A pheromone cap has to stand in the middle of a glue sheet, and I need the holder for it. Take the top of the post it sits on as datum.

The post is 11 mm across with a 7.6 mm through bore, 10 mm long, countersunk 0.6 mm at both ends. The pan's feet rest on the table 12 mm below datum, and nothing may touch the table. The glue lies 4.3 mm below datum; the sheet has a 14 mm hole round the post, and the holder must stop it from lifting out.

The cap is 19 mm long with a 9 mm head. Its stem, up to 6 mm thick, has a 2.8 mm bore 8.5 mm deep. Fingers must reach the head, and scent must get out sideways. A camera looks down from above, so hide little glue.

It should pull off by hand at around 5 N, many times over. Damp air, -10 to 55 °C. Make 2,000 a year.

Repeated snapping suits polypropylene, and moulding makes cup, spike and legs in one shot.

The cup is 20 mm across at its floor, which overlaps the sheet's hole by about 3 mm a side and hides little glue. It is 12 mm high, so the cap's head stands 9 mm proud for the fingers. Six slots, cut down to the floor and 2.4 mm wide there, let the scent out. A 3 mm spike grips the 2.8 mm bore lightly.

Two legs, 3 mm wide and 1.4 mm thick, go down the post. Their barbs stand 0.5 mm beyond the bore and catch in its lower countersink. Bending both legs in takes about 3 N, and the 45° barbs with friction turn that into a pull of some 5 N. The legs end 11.7 mm down, just clear of the table. Openings in the floor above the barbs let the mould form them without slides.

The barbs' tips lie 10.1 mm below datum, which leaves a gap of 0.2 mm to the countersink, so the seated legs stand unbent. With the tips 0.4 mm higher, the barbs overlap the countersink by 0.2 mm: the seated legs stay bent in by 0.2 of their 0.5 mm, and as the polypropylene creeps the pull can sink from 5 N towards 3 N.

The part in FreeCAD (millimetres):

```python
"""Lure basket. Slotted down to its floor. Two legs snap into the stand amid the glue and let go at a pull of 5 N; its floor overhangs the sheet and keeps it in."""

from math import radians, tan
import FreeCAD as App
import Part
from FreeCAD import Vector

DRAFT = 1
SLIM_DRAFT = 0.6
SHUT_OFF = 3  # where one half of a mould closes on the other
BARB_GAP = 0.2  # between the barbs and the countersink, so that the seated legs stand unbent
PLAY = 0.3  # between each leg and the bore
STAND_BORE = 7.6
STAND_H = 10
STAND_LEAD = 0.6
BASKET_D, BASKET_H, BASKET_WALL = 20, 12, 1.8
BASKET_SLOTS, BASKET_SLOT_W = 6, 2.4
LEG_HALF, LEG_T, LEG_BARB, LEG_HEAD = 1.5, 1.4, 0.5, 1.7
SPIKE_D = 3
SPIKE_H = 5
ORIGIN, UP = Vector(0, 0, 0), Vector(0, 0, 1)


def lean(height, angle=DRAFT):
    return height * tan(radians(angle))


def oblong(length, width, x, z):
    a, b = length / 2, width / 2
    return Part.makePolygon([Vector(x + i * a, j * b, z) for i, j in [(-1, -1), (1, -1), (1, 1), (-1, 1), (-1, -1)]])


def turned(points):
    """A solid of revolution from its (r, z) profile."""
    outline = [Vector(r, 0, z) for r, z in points]
    return Part.Face(Part.makePolygon(outline + outline[:1])).revolve(ORIGIN, UP, 360)


def post(d, z0, z1, angle=SLIM_DRAFT):
    """A drafted boss or core pin that stands on z0 and is d across at its free end z1."""
    root = d / 2 + lean(z1 - z0, angle)
    return Part.makeCone(root, d / 2, z1 - z0, Vector(0, 0, z0))


LEG_OUT = STAND_BORE / 2 - PLAY
LEG_TIP = (STAND_BORE / 2 + LEG_BARB, STAND_LEAD - STAND_H - LEG_BARB - BARB_GAP)
LEG_BACK = [(LEG_OUT - lean(STAND_H, SLIM_DRAFT), BASKET_WALL), (LEG_OUT, LEG_TIP[1] + PLAY + LEG_BARB), LEG_TIP]


def basket_radius(z):
    return BASKET_D / 2 + lean(z)


def leg_pair(points):
    """Two opposite strips of a ring with this (r, z) profile; they narrow downward for the mould's shut-off."""
    low, high = -2 * STAND_H, BASKET_H
    narrow = LEG_HALF + lean(low + STAND_H / 2, SHUT_OFF)
    wide = LEG_HALF + lean(high + STAND_H / 2, SHUT_OFF)
    outline = [Vector(-BASKET_D, y, z) for y, z in [(-narrow, low), (narrow, low), (wide, high), (-wide, high), (-narrow, low)]]
    strip = Part.Face(Part.makePolygon(outline)).extrude(Vector(2 * BASKET_D, 0, 0))
    # the ring's seam lies at +y, clear of both strips
    return turned(points).rotated(ORIGIN, UP, 90).common(strip)


def leg_windows():
    """The openings in the floor above the legs' barbs. They reach halfway into the legs, which fill that part again."""
    middle = LEG_OUT - LEG_T / 2
    return leg_pair([(middle, BASKET_WALL), (middle, LEG_TIP[1]), LEG_TIP, (LEG_TIP[0] + lean(BASKET_WALL - LEG_TIP[1], SHUT_OFF), BASKET_WALL)])


def basket_slots():
    depth = BASKET_H - BASKET_WALL
    grow = 2 * lean(depth, SHUT_OFF)
    length, x = BASKET_WALL + 0.6, basket_radius(BASKET_WALL) - BASKET_WALL / 2
    slot = Part.makeLoft([
        oblong(length, BASKET_SLOT_W, x, BASKET_WALL),
        oblong(length + grow, BASKET_SLOT_W + grow, x, BASKET_H),
    ], True, True)
    return [slot.rotated(ORIGIN, UP, 360 / BASKET_SLOTS * k) for k in range(BASKET_SLOTS)]


r, t, end = basket_radius, BASKET_WALL, -STAND_H - LEG_HEAD
inner = LEG_OUT - LEG_T
basket = turned([(0, 0), (r(0) - 0.4, 0), (r(0.4), 0.4), (r(BASKET_H), BASKET_H), (r(BASKET_H) - t, BASKET_H), (r(t) - t, t), (0, t)])
basket = basket.fuse(post(SPIKE_D, t, t + SPIKE_H)).removeSplitter()
for slot in basket_slots():
    basket = basket.cut(slot)
basket = basket.cut(leg_windows())
basket = basket.fuse(leg_pair([*LEG_BACK, (LEG_TIP[0], LEG_TIP[1] - 0.4), (LEG_OUT - 0.2, end), (inner + 0.1, end), (inner - 0.1, t)]))

result = basket.removeSplitter()
Part.show(result)
```
